- A speed dial in the lid of a toy's battery box, turned with a common cross axle (4.8 over arms of 1.8) put in from above.
- Datum: dial axis, lid's outer face, z up. The dial may not stand proud, as bricks are built over it.
- Lid: 1.2 thick, hole 10.8.
- Below it, a position sensor with its top at z -2.7. Its rotor takes a 4.0 stem with a flat 1.3 from the axis, down to z -4.55.
- Travel: 126 degrees each way from the middle, in marked steps of 18.
- The lid offers a curved rib as end stop: radius 6.2 to 8, 60 degrees wide, opposite the middle position, from z -1.2 to -2.4.
- A child's 0.34 N m at either end must not reach the sensor.
- A neighbouring button begins 8.8 from the axis.
- Fitted from inside; it must not fall out. 100,000 a year.

The sensor is too weak to be a stop, so the dial carries its own: a lug on the flange that meets the lid's rib. The circle leaves 360 - 252 - 60 = 48 degrees for it, and it uses them all. At 0.34 N m the rib pushes with 0.34 / 0.0071 = 48 N on a face of 1.8 x 1.05, about 25 MPa, which ABS bears. But the same 48 N pushes the dial sideways, and the rotor has only 0.05 of play: with a stem that fitted it closely, and a body that had to move 0.2 to meet the lid, the sensor would take the push. So the body is 10.7 across, with 0.05 all round in the hole, and the stem is 3.8 with its flat 1.2 from the axis. The lid takes the push after 0.05, before the stem has used up its own 0.1; the price is about 4 degrees of play each way, and up to 8.3 when dial and rotor have both shifted in their holes, which is still under half a step of 18. The lug ends at radius 8, clear of the button.

The flange, 12 across, turns 0.2 inside the rib and is trapped between lid and sensor with 0.25 of play in height. Of this, 0.15 lies under the lid, so a top drawn level with the lid would stand 0.15 proud when the dial is lifted by its axle. The top therefore lies 0.15 below the lid's face: it comes level when the dial is lifted, and is 0.25 down when the dial rests on the sensor.

Above is a cross socket 1.45 deep, which leaves 1.0 of floor. Below is the flatted stem, 1.8 long and chamfered to find the rotor. A shallow pointer line shows the step. It is moulded in ABS, parted through the flange, where the lid hides the line.

The part in build123d (millimetres):

```python
"""Box dial. Sets speed and direction of a motor that is plugged onto the box itself. A cross axle turns it; its flange is trapped under the lid.
Heights are measured from the box's underside: the lid's outer face lies at BOX_H, 38.4."""

import math
from build123d import *

BRICK = 9.6
CROSS_D, CROSS_ARM, CROSS_GRIP = 4.8, 1.8, 0.03
WALL = 1.2
DRAFT, NO_DRAFT_TO = 0.6, 3  # brick walls taller than 3 lean by the draft
LEAD_IN = 0.3
BOX_H = 4 * BRICK
LID_CEILING = BOX_H - WALL
BOX_DIAL_D = 10.7  # 0.05 clear of the lid's hole, which so takes the stop's side push before the sensor does
FLANGE_D = 12  # 0.2 inside the lid's rib
FLANGE_PLAY = 0.15  # under the lid; the dial's top lies as deep, so that it isn't proud when lifted
DIAL_LUG = 48
DIAL_LUG_R = (6.2, 8)
SENSOR_H = 2.1
BOX_BOARD_Z, BOX_BOARD_T = 32.8, 0.8
STEM_D = 3.8  # loose by 0.1 all round in the sensor's rotor
STEM_FLAT = 1.2


def rect(x0, x1, y0, y1, r=0):
    with BuildSketch() as sketch:
        with Locations(((x0 + x1) / 2, (y0 + y1) / 2)):
            if r:
                RectangleRounded(abs(x1 - x0), abs(y1 - y0), r)
            else:
                Rectangle(abs(x1 - x0), abs(y1 - y0))
    return sketch.sketch


def polygon(points):
    turning = sum(a[0] * b[1] - a[1] * b[0] for a, b in zip(points, points[1:] + points[:1]))
    with BuildSketch() as sketch:
        Polygon(*(points if turning > 0 else points[::-1]), align=None)
    return sketch.sketch


def cross(less=0, d=CROSS_D, arm=CROSS_ARM):
    with BuildSketch() as sketch:
        Rectangle(2 * d, arm - less)
        Rectangle(arm - less, 2 * d)
        Circle((d - less) / 2, mode=Mode.INTERSECT)
    return sketch.sketch


def polar(r, degrees):
    return r * math.cos(math.radians(degrees)), r * math.sin(math.radians(degrees))


def sector(inner, outer, middle, angle):
    """A piece of a ring, so many degrees wide about the direction middle."""
    inside, outside = ([polar(r, middle + way * angle / 2) for way in (-1, 0, 1)] for r in (inner, outer))
    with BuildSketch() as sketch:
        with BuildLine():
            ThreePointArc(*outside)
            Line(outside[2], inside[2])
            ThreePointArc(*inside[::-1])
            Line(inside[0], outside[0])
        make_face()
    return sketch.sketch


def pad(sketch, start, end, on=Plane.XY, draft=None, mode=Mode.ADD):
    """Extrudes a sketch from the height start to end. A tall pad narrows toward its end by the draft."""
    if draft is None:
        draft = DRAFT if abs(end - start) > NO_DRAFT_TO + 0.001 else 0
    plane = on.offset(start)
    if end < start:
        sketch, plane = sketch.mirror(Plane.XZ), Plane(plane.origin, plane.x_dir, -plane.z_dir)
    faces = [plane * (face if face.normal_at().Z > 0 else -face) for face in sketch.faces()]
    extrude(faces, abs(end - start), taper=draft, mode=mode)


def pocket(sketch, mouth, floor, on=Plane.XY, draft=None):
    pad(sketch, mouth, floor, on, draft, Mode.SUBTRACT)


def turned(points, mode=Mode.ADD, arc=360):
    """Revolves a profile of (radius, z) about z."""
    revolve(Plane.XZ * polygon(points), Axis.Z, arc, mode=mode)


def stem_outline(less=0):
    with BuildSketch() as stem:
        Circle((STEM_D - less) / 2)
        add(rect(-STEM_D, STEM_D, STEM_FLAT - less / 2, STEM_D), mode=Mode.SUBTRACT)
    return stem.sketch


r, foot, flange, top = BOX_DIAL_D / 2, BOX_BOARD_Z + BOX_BOARD_T + SENSOR_H + 0.1, LID_CEILING - FLANGE_PLAY, BOX_H - FLANGE_PLAY
with BuildPart() as dial:
    turned([(0, foot), (FLANGE_D / 2, foot), (FLANGE_D / 2, flange), (r, flange), (r, top - LEAD_IN), (r - LEAD_IN, top), (0, top)])
    pad(sector(r, DIAL_LUG_R[1], 0, DIAL_LUG), foot, flange)
    pad(stem_outline(), foot, foot - SENSOR_H + 0.3)
    chamfer(dial.edges().group_by(Axis.Z)[0], LEAD_IN)
    pocket(cross(CROSS_GRIP), top, top - 1.45)
    pocket(rect(3.3, r - 0.5, -0.4, 0.4), top, top - 0.2)  # pointer

result = dial.part
```
